A toy that drives on painted walls and glass hangs on the grip of two tyres. This is the tyre; it has to reach a friction of about 0.8 and leave no marks.

Distances run across the wheel from the rim's inner edge.

- Rim: 16 mm diameter from 0 to 3 mm, then a flange 17.4 mm in diameter from 3 to 4 mm.
- Eight lugs, equally spaced on the rim: 1.4 mm wide, 0.6 mm high, from 0 to 1.9 mm.
- The tyre is pushed on from the inner edge by hand.
- Rolling diameter 20 mm; it may not stand out past the flange's outer face, where a moving bar passes.
- Load up to 2.4 N, torque up to 14 mN m, 350 rpm.
- It will pick up dust and be wiped clean.

The yearly need is 200,000.

Grip comes first, so the material is silicone: soft, non-marking, and easily wiped when dust spoils the friction. It is compression moulded and parted in the middle of the tread.

The bore is 15.6 mm on a 16 mm rim. That stretch of 2.6% keeps the tyre tight, yet it still goes on by hand.

Stretch alone should not have to carry 14 mN m, which is 1.4 N at the tread. Eight pockets in the bore take the rim's lugs. They end 1.9 mm from the inner edge, so the rubber behind them also keeps the tyre from walking off.

A recess 17.4 mm across and 1 mm deep takes the flange, and the tyre ends level with the flange's outer face. Rubber is 2.2 mm thick over the rim and still 1.3 mm over the flange. Radii of 0.5 mm round both edges of the tread.

CAD program (build123d, mm):

```python
"""Tyre. Stretched over the rim's lugs, up to its flange.

Z runs outward along the axle from the middle of the gearbox; the rim's inner edge is at z = 6.5.
"""

from build123d import *

WALL = 1.0
TYRE_D = 20
TYRE_W = 4
WHEEL_RIM_D = 16
TRACK = 57.4
RIM_FLANGE, RIM_LUGS, RIM_LUG_W, RIM_LUG_L, TYRE_STRETCH = 0.7, 8, 1.4, 1.9, 0.2
GEARBOX_X = 20.2
WHEEL_FACE = (TRACK + TYRE_W) / 2 - GEARBOX_X


def turned(profile, at=(0, 0)):
    """A profile of radius and height, revolved about an upright axis."""
    with BuildPart() as body:
        with BuildSketch(Plane(origin=(*at, 0), x_dir=(1, 0, 0), z_dir=(0, -1, 0))):
            Polygon(*profile, align=None)
        revolve(axis=Axis((*at, 0), (0, 0, 1)))
    return body.part


def round_rim(inside, outside, width, z0, z1):
    """A ring of blocks, one at each of the rim's lugs; inside and outside are measured from the rim."""
    with BuildPart() as blocks:
        with BuildSketch(Plane.XY.offset(z0)):
            with PolarLocations((WHEEL_RIM_D + inside + outside) / 2, RIM_LUGS, 180 / RIM_LUGS):
                Rectangle(outside - inside, width)
        extrude(amount=z1 - z0)
    return blocks.solids()


def rim_lugs():
    """They carry the drive into the tyre, and keep it against the flange."""
    return round_rim(-0.5, RIM_FLANGE - 0.1, RIM_LUG_W, WHEEL_FACE - TYRE_W, WHEEL_FACE - TYRE_W + RIM_LUG_L)


r, recess, inner, flange = WHEEL_RIM_D / 2 - TYRE_STRETCH, WHEEL_RIM_D / 2 + RIM_FLANGE, WHEEL_FACE - TYRE_W, WHEEL_FACE - WALL
with BuildPart() as tyre:
    add(turned([(r, inner), (TYRE_D / 2, inner), (TYRE_D / 2, WHEEL_FACE), (recess, WHEEL_FACE), (recess, flange), (r, flange)]))
    fillet(tyre.edges().filter_by(GeomType.CIRCLE).group_by(SortBy.RADIUS)[-1], 0.5)
    add(rim_lugs(), mode=Mode.SUBTRACT)

result = tyre.part
```
